A battery pack drops onto a blind power plug at the bottom of an open tray. Rain that runs past the pack collects on the tray's floor before it drains, and must not reach the contacts.

- The plug is 21 × 10 mm and stands upright through an opening of 23 × 12 mm in the tray's floor.
- The pack's flat underside has an opening of the same size above it.
- With the pack seated, 2 mm remain between floor and pack.
- The pack is changed several times a day. The seal must stay on the tray and spring back each time.
- The pack weighs 1.2 kg, and the seal must not keep it from seating.
- −20 to 50 °C; 400 a year.

Closed-cell sponge with a sticky back answers this: it holds no water, yields to a light pack and stays on the tray. A harder rubber would need more force to close the same gap.

The sponge is 3 mm thick and is squeezed by a third, to 2 mm. Its outline is 30 × 19 mm. That leaves a land 3.5 mm wide on the solid floor and on the pack all round the openings.

The hole is 21.4 × 10.4 mm, 0.2 mm clear of the plug on each side. The sponge therefore covers the gap between plug and floor without dragging on the plug.

It is a flat shape, laser-cut from sheet.

CAD program (FreeCAD, mm):

```python
"""Plug gasket."""

import FreeCAD as App
import Part
from FreeCAD import Vector

FOAM_T = 3
PLUG_X = -24
PLUG = (21, 10, 19)


def round_plug(gap, height):
    """The plug's outline grown by gap, with upright corners of radius 1."""
    length = PLUG[0] + 2 * gap
    width = PLUG[1] + 2 * gap
    box = Part.makeBox(length, width, height, Vector(PLUG_X - length / 2, -width / 2, 0))
    upright = [e for e in box.Edges if e.BoundBox.ZLength > height / 2]
    return box.makeFillet(1, upright)


gasket = round_plug(4.5, FOAM_T).cut(round_plug(0.2, FOAM_T))

result = gasket
Part.show(result)
```
